- Job: hold a worm reducer against turning, on the back of a gearbox. The reducer rides on the input shaft and reacts with up to 180 N·m.
- Datum: the gearbox plate's seat. Positions are across/up in mm, heights from the seat.
- Reducer: axis (-52.9,325), 80 mm spigot, four M8 on a 95 mm circle from 0°. Its face may stand up to 30 high.
- Plate: M8 threads at (-168,379), (-168,256), (16,368), (-49,256); 8 mm dowels at (-168,357), (-168,278).
- To be cleared: input carrier on the reducer's axis, 86 across and 10 high with its screws, then 67 across up to 20.5; pivot nut at (-20,386), 32 across, turned by a spanner; bearing carrier at (25,280), 82 across; an upright 14 × 40 slot for an M12 screw at (-124,398).
- It comes off together with the reducer. Coolant mist; 150 a year.

With no bearing or seal to hold, this is a torque arm with a register. Aluminium 6061-T6 milled from plate is strong enough and light to lift off with the reducer.

The height adds up to 26 mm: 21 over the input carrier, a 1.5 mm web and a 3.5 mm recess for the reducer's spigot. The reducer's screws go in from underneath, with their heads sunk 15 mm, so it is bolted on first and both slide on together. The dowels and the two outer screws then hold the adapter; the inner two go in only where the reducer leaves them free.

The two dowels stand 79 mm apart. If they take all of the 180 N·m, each carries 2.3 kN, or 45 MPa in shear. Notches of 24 and 43 mm radius clear the pivot nut, with room for its spanner, and the bearing carrier.

The top edge lies 10 mm above the upper outer screw. Left straight, it would cover the lowest 11 mm of the M12 slot, and a 24 mm washer at mid-slot would run 3 mm into the adapter. So the top edge has a third notch, of 14 mm radius about (-124,385), the centre of the slot's lower end. It leaves 2 mm around the washer of a screw centred there, 1 mm below it if the screw rests on the slot's end, and clears it all along the slot.

CAD program (OpenSCAD, mm):

```openscad
// Adapter.

$fn = 192;
eps = 0.01;

function polar(r, angle, at = [0, 0]) = at + r * [cos(angle), sin(angle)];
function circle_of(d, count, start = 0, at = [0, 0]) =
    [for (i = [0 : count - 1]) polar(d / 2, start + 360 / count * i, at)];

CAM_Y = 25;
CAM_Z = 280;
CAM = [CAM_Y, CAM_Z];
MODULE = 2.5;
TEETH = 36;
INPUT = polar(MODULE * TEETH, 150, CAM);
PIVOT = [-20, 386];
INPUT_SEAL = [30, 50, 7];
DOWEL_D = 8;
PLATE_W = 356;
INPUT_SPIGOT = 68;
INPUT_FLANGE_D = 86;
INPUT_FLANGE_T = 5;
INPUT_TOP = 20.5;
ADAPTER_T = 26;
ADAPTER_Y = [-PLATE_W / 2, 26];
ADAPTER_Z = [245, 389];
ADAPTER_STEP = [-17, 378];
PIVOT_NOTCH_R = 24;
CARRIER_NOTCH_R = 43;
SLOT_NOTCH = [-124, 385];  // centre of the lower end of the plate's M12 slot
SLOT_NOTCH_R = 14;  // clears its 24 mm washer
SPIGOT_D = 80;
SPIGOT_DEPTH = 3.5;
REDUCER_HOLES = circle_of(95, 4, 0, INPUT);
OUTER_SCREWS = [[-168, 379], [-168, 256]];
INNER_SCREWS = [[16, 368], [-49, 256]];
ADAPTER_DOWELS = [[-168, 357], [-168, 278]];
ADAPTER_SCREWS = concat(OUTER_SCREWS, INNER_SCREWS);
M8_HOLE = 9;
M8_SINK_D = 15;
M8_SINK = 9;
REDUCER_SINK = 15;
ADAPTER_ROOMS = [[INPUT_FLANGE_D + 1, INPUT_FLANGE_T + 6], [INPUT_SPIGOT, INPUT_TOP + 0.5]];  // diameter and depth, over the input carrier

module adapter_outline() {
    left = ADAPTER_Y[0];
    right = ADAPTER_Y[1];
    low = ADAPTER_Z[0];
    high = ADAPTER_Z[1];
    step_y = ADAPTER_STEP[0];
    step_z = ADAPTER_STEP[1];
    difference() {
        polygon([
            [left, low], [step_y, low], [step_y, CAM_Z], [right, CAM_Z],
            [right, step_z], [PIVOT[0], step_z], [PIVOT[0], high], [left, high]
        ]);
        translate(PIVOT) circle(PIVOT_NOTCH_R);
        translate([step_y + CARRIER_NOTCH_R, CAM_Z]) circle(CARRIER_NOTCH_R);
        translate(SLOT_NOTCH) circle(SLOT_NOTCH_R);
    }
}

// Through hole with a flat sink, down from z = 0
module counterbore_hole(d, sink_d, sink) {
    translate([0, 0, -ADAPTER_T - eps]) cylinder(d = d, h = ADAPTER_T + 2 * eps);
    translate([0, 0, -sink]) cylinder(d = sink_d, h = sink + eps);
}

module adapter() {
    difference() {
        linear_extrude(ADAPTER_T) adapter_outline();

        translate([0, 0, ADAPTER_T]) {
            translate(INPUT) counterbore_hole(INPUT_SEAL[1], SPIGOT_D, SPIGOT_DEPTH);
            for (p = ADAPTER_SCREWS)
                translate(p) counterbore_hole(M8_HOLE, M8_SINK_D, M8_SINK);
        }
        for (p = ADAPTER_DOWELS)
            translate([p[0], p[1], -eps]) cylinder(d = DOWEL_D, h = ADAPTER_T + 2 * eps);

        // the heads lie underneath
        for (p = REDUCER_HOLES)
            translate(p) mirror([0, 0, 1]) counterbore_hole(M8_HOLE, M8_SINK_D, REDUCER_SINK);

        for (room = ADAPTER_ROOMS)
            translate([INPUT[0], INPUT[1], -eps]) cylinder(d = room[0], h = room[1] + eps);
    }
}

adapter();
```
